- A corner upright for the electronics housing on top of a rover. It holds two panels at right angles and stands on the lid.
- Datum: the lid's top face, at a countersunk M3 hole that is open from below. The hole's axis is 5 mm from the inner faces of both panels.
- First panel, 3 mm and brittle: holes for M3 at heights of 17 and 78 mm, in line with the axis.
- Second panel, the same stuff: holes at 24 and 71 mm, also in line with the axis.
- Above: a roof bar rests on it, with its underside at 107 mm.
- Load: 150 N downward if someone leans on that corner of the roof.
- The panels come off now and then for repair.
- 12 a year.

The axis lies 5 mm from both panels, so a 10 mm square bar touches both and needs no machining on its sides. I saw it from 6061 to 107 mm, so that the roof bar sits on its end and a push on the roof goes straight down. At a cross hole 70 mm² remain, and 150 N makes about 2 MPa.

The panels' screws go into M3 threads tapped right through. Metal threads matter here, because the panels are brittle and will be taken off again. The two directions are 7 mm apart in height, which leaves 4 mm between holes that would otherwise cross.

From below there is one blind thread, 7.5 mm deep. Its drill point ends more than 5 mm under the lowest cross hole. One screw can't stop the post from turning, but the two panels do.

CAD program (FreeCAD, mm):

```python
"""Post."""

import math
import FreeCAD as App
import Part
from FreeCAD import Vector

DOWN = Vector(0, 0, -1)
FRONT = Vector(1, 0, 0)
LEFT = Vector(0, 1, 0)
M3 = 3
PITCH = {2: 0.4, 2.5: 0.45, 3: 0.5, 4: 0.7, 6: 1}
THREAD_L = 7.5
LID_Z = 178
THICK = 3
BAR = 10
ROOF_Z = 298
EAVES_Z = ROOF_Z - THICK
POST_SIDE_Z, POST_END_Z = (195, 256), (202, 249)


def through(d, points, normal):
    return [Part.makeCylinder(d / 2, BAR + 2, p + normal, normal * -1) for p in points]


def blind(d, depth, drill_d, drill_depth, points, normal):
    """Holes that are drilled deeper than they are finished, with the drill's point."""
    inward = normal * -1
    tools = []
    for p in points:
        tools.append(Part.makeCylinder(d / 2, depth, p, inward))
        tools.append(Part.makeCylinder(drill_d / 2, drill_depth, p, inward))
        tools.append(Part.makeCone(drill_d / 2, 0, drill_d / 2 / math.tan(math.radians(59)),
                                   p + inward * drill_depth, inward))
    return tools


def tapped(d, depth, points, normal):
    return blind(d, depth, d - PITCH[d], depth + 3 * PITCH[d], points, normal)


post = Part.makeBox(BAR, BAR, EAVES_Z - BAR - LID_Z, Vector(-BAR / 2, -BAR / 2, 0))
holes = through(M3, [Vector(0, BAR / 2, z - LID_Z) for z in POST_SIDE_Z], LEFT)
holes += through(M3, [Vector(BAR / 2, 0, z - LID_Z) for z in POST_END_Z], FRONT)
holes += tapped(M3, THREAD_L, [Vector(0, 0, 0)], DOWN)
for hole in holes:
    post = post.cut(hole)

result = post.removeSplitter()
Part.show(result)
```
